- Joins a mast to the inner ring of a slewing bearing, and turns ±150°.
- Datum: the turning axis.
- Below: the ring is 559 outside and 442 inside, with 24 M12 threads on 505. Its top stands 9 above the outer ring and 5 above that ring's seal. The fixed outer ring has 24 M12 screws, 18 across the head, on 612; they must be reachable from above.
- A drive pinion, 100 across, sits 180 from the axis, at 225° on the fixed base, and is replaced from above.
- Above: the mast's foot, 390 × 290, centred 5 behind the axis. A round notch in its back edge, 116 across and centred at (0, 180), leaves the pinion's way out free. Twelve M16 bolts at x ±170, y 0, ±55, ±110, and at (±98, 122). Two 12 mm pins at (±132, 0).
- A 40 mm cable bundle twists through the middle.
- A stop lug, 38 × 51 and 23 high, is welded under the edge at 205°, with 9 of its 38 under the disc.
- At 0° a 10 mm pin goes through the disc at (84, 184) into the fixed base, to set the axis's zero.
- Loads: 1.7 kN m tipping; at an end stop 5.5 kN m of torque and about 5 kN m of tipping.
- 60 a year.

I use a disc of 19 mm S235, 680 across. It is laser cut with its ports, and both seats are milled after the stop lug is welded on. The ring's seat is sunk 2.55 into the underside with a 559.1 pilot, so the ring centres the disc. The mast's seat is 1.55 deep and 1 mm larger than the foot all round, since the pins locate that.

Twenty-four countersunk M12 hold the ring. The M16 holes are tapped, so nobody needs to reach below.

Two 22 mm ports at 45° and 105° stand over the outer ring's screws. They are 60° apart and the disc swings 300°, so between them they reach the full circle. A 104 mm port behind the mast lets the 100 mm pinion out. The 120 mm bore leaves 40 mm round the cables.

CAD program (CadQuery, mm):

```python
"""Turntable. The inner ring's seat and pilot are sunk into its underside, the mast's seat into its top."""

import cadquery as cq
from math import cos, radians, sin


def polar(r, angle):
    return r * cos(radians(angle)), r * sin(radians(angle))


def circle_of(d, count, start=0):
    return [polar(d / 2, start + 360 * k / count) for k in range(count)]


def row(count, pitch, middle=0):
    return [middle + pitch * (k - (count - 1) / 2) for k in range(count)]


def grid(xs, ys):
    return [(x, y) for x in xs for y in ys]


def both(v, middle=0):
    return [middle - v, middle + v]


T19 = 19.05
SEAT, RING_SEAT = 17.5, 16.5  # what is left of the plate at the mast's seat, and at the slewing ring's
SPOT, RING_SPOT, SEAT_ROOM = T19 - SEAT, T19 - RING_SEAT, 1  # their depths, and the room round what stands in a seat that is no pilot
RING_PLAY = 0.1
PRESS = 0.03  # taken off the hole that a dowel is pressed into
LEAD_IN = 0.5
CLEAR = {3: 3.4, 4: 4.5, 5: 5.5, 6: 6.6, 8: 9, 10: 11, 12: 13.5, 16: 17.5}
FLAT_HEAD = 2.24  # ISO 10642 head, in thread diameters
BASE_ZERO, BASE_ZERO_D = (84, 184), 10  # the pin that sets the axis's zero: place and diameter
CABLE_BORE = 120
SLEW_RACE = 560
SLEW_OUTER_CIRCLE, SLEW_INNER_CIRCLE = 612, 505
SLEW_INNER_SCREWS = circle_of(SLEW_INNER_CIRCLE, 24)
BASE_MODULE = 5
BASE_TEETH = 18
SLEW_TEETH = 90
BASE_CENTRES = BASE_MODULE * (SLEW_TEETH - BASE_TEETH) / 2
PORT_D = 22
MESH_PORT_D = 104
SLEW_PORTS, MESH_PORT = [polar(SLEW_OUTER_CIRCLE / 2, a) for a in both(30, 75)], (0, BASE_CENTRES)
TABLE_D = 680
TABLE_SEAT = (SLEW_RACE - 1 + RING_PLAY, BASE_MODULE * (SLEW_TEETH - 3))
FOOT_W, FOOT_FRONT, FOOT_BACK, FOOT_R = 390, -140, 150, 12
FOOT_BOLTS = grid(both(170), row(5, 55)) + grid(both(98), [122])
FOOT_DOWELS, FOOT_DOWEL = grid(both(132), [0]), (12, 30)


ring_seat = cq.Workplane("XY").circle(TABLE_SEAT[0] / 2).circle(TABLE_SEAT[1] / 2).extrude(RING_SPOT)

foot_seat = (
    cq.Workplane("XY", origin=(0, (FOOT_FRONT + FOOT_BACK) / 2, SEAT))
    .rect(FOOT_W + 2 * SEAT_ROOM, FOOT_BACK - FOOT_FRONT + 2 * SEAT_ROOM)
    .extrude(SPOT)
    .edges("|Z")
    .fillet(FOOT_R + SEAT_ROOM)
)

table = (
    cq.Workplane("XY")
    .circle(TABLE_D / 2)
    .circle(CABLE_BORE / 2)
    .extrude(T19)
    .cut(ring_seat)
    .faces("<Z")
    .edges()
    .filter(lambda e: abs(2 * e.radius() - TABLE_SEAT[0]) < 0.01)
    .chamfer(LEAD_IN)
    .cut(foot_seat)
)

table = (
    table.faces(">Z")
    .workplane(origin=(0, 0, T19))
    .pushPoints(SLEW_INNER_SCREWS)
    .cskHole(CLEAR[12], FLAT_HEAD * 12, 90)
    .pushPoints(FOOT_BOLTS)
    .hole(16)
    .pushPoints(FOOT_DOWELS)
    .hole(FOOT_DOWEL[0] - PRESS)
    .pushPoints(SLEW_PORTS)
    .hole(PORT_D)
    .pushPoints([MESH_PORT])
    .hole(MESH_PORT_D)
    .pushPoints([BASE_ZERO])
    .hole(BASE_ZERO_D)
)

result = table
```
